An action camera of 135 g rides on a 1.5 mm plate above a quadcopter's frame, and its picture shakes unless the plate floats. Four dampers carry the plate, one at each corner; that is 12,000 a year.

Taking the frame's top as zero, the plate's underside should sit at 7 mm. The plate has a 7 mm hole at each corner. Through it passes a screw with a 5 mm shoulder, whose 7.6 mm head stops at 10 mm. Nothing hard may touch the plate. The camera sits nearer the rear pair, so a ten-g landing puts about 4 N on each of those. Pupils fit them with their fingers.

The plate must be held both ways without touching metal, so the damper is a grooved rubber button: a foot below, a cap above, the plate's edge in between. Natural rubber is soft and springs back well.

The foot is 7 mm high and 9.5 mm across, and sets the plate's level. The groove is 7 mm in diameter and 1.5 mm wide, the plate's own sizes. The cap is 8.6 mm across, only 0.8 mm a side over the hole, so it can be pushed through by hand.

Free height is 10.3 mm under a head that stops at 10, so every damper gets the same 0.3 mm squeeze however hard the screw is turned. The 5.2 mm bore clears the shoulder. At the groove that leaves a 0.9 mm wall, the place to watch for tearing. The groove is why the mould parts along the axis.

CAD program (CadQuery, mm):

```python
"""Payload damper, standing on z = 0, the frame's top.

FOOT_H, COVER_TOP, FRAME_Z, FRAME_TOP and PAYLOAD_Z are heights above the ground.
"""

import cadquery as cq

FOOT_H = 5                                      # the quadcopter's own feet, not the damper's foot
PLATE_T = 1.5
COVER_TOP = FOOT_H + PLATE_T                    # top of the 1.5 mm cover under the quadcopter
STANDOFF_L = 26
FRAME_Z = COVER_TOP + STANDOFF_L
FRAME_T = 3
FRAME_TOP = FRAME_Z + FRAME_T
PAYLOAD_Z = FRAME_TOP + 7
PAYLOAD_SEAT = 7
MOUNT_D, MOUNT_CAP_D, MOUNT_CAP_H, MOUNT_BORE, MOUNT_SQUEEZE = 9.5, 8.6, 1.5, 5.2, 0.3
PIN_L = PAYLOAD_Z + PLATE_T + MOUNT_CAP_H - FRAME_TOP
MOUNT_H = PIN_L + MOUNT_SQUEEZE

groove = PAYLOAD_Z - FRAME_TOP
damper = (
    cq.Workplane("XZ")
    .polyline([
        (MOUNT_BORE / 2, 0),
        (MOUNT_D / 2 - 0.3, 0),
        (MOUNT_D / 2, groove),
        (PAYLOAD_SEAT / 2, groove),
        (PAYLOAD_SEAT / 2, groove + PLATE_T),
        (MOUNT_CAP_D / 2, groove + PLATE_T),
        (MOUNT_CAP_D / 2, MOUNT_H),
        (MOUNT_BORE / 2, MOUNT_H),
    ])
    .close()
    .revolve(360, (0, 0), (0, 1))
)

# outer rim of the foot
damper = damper.faces("<Z").edges(cq.selectors.RadiusNthSelector(-1)).fillet(1)

# outer rims at the groove and on the cap
damper = (
    damper.edges("%CIRCLE")
    .filter(lambda e: e.radius() > MOUNT_CAP_D / 2 - 0.1 and e.Center().z > groove - 0.1)
    .fillet(0.5)
)

result = damper
```
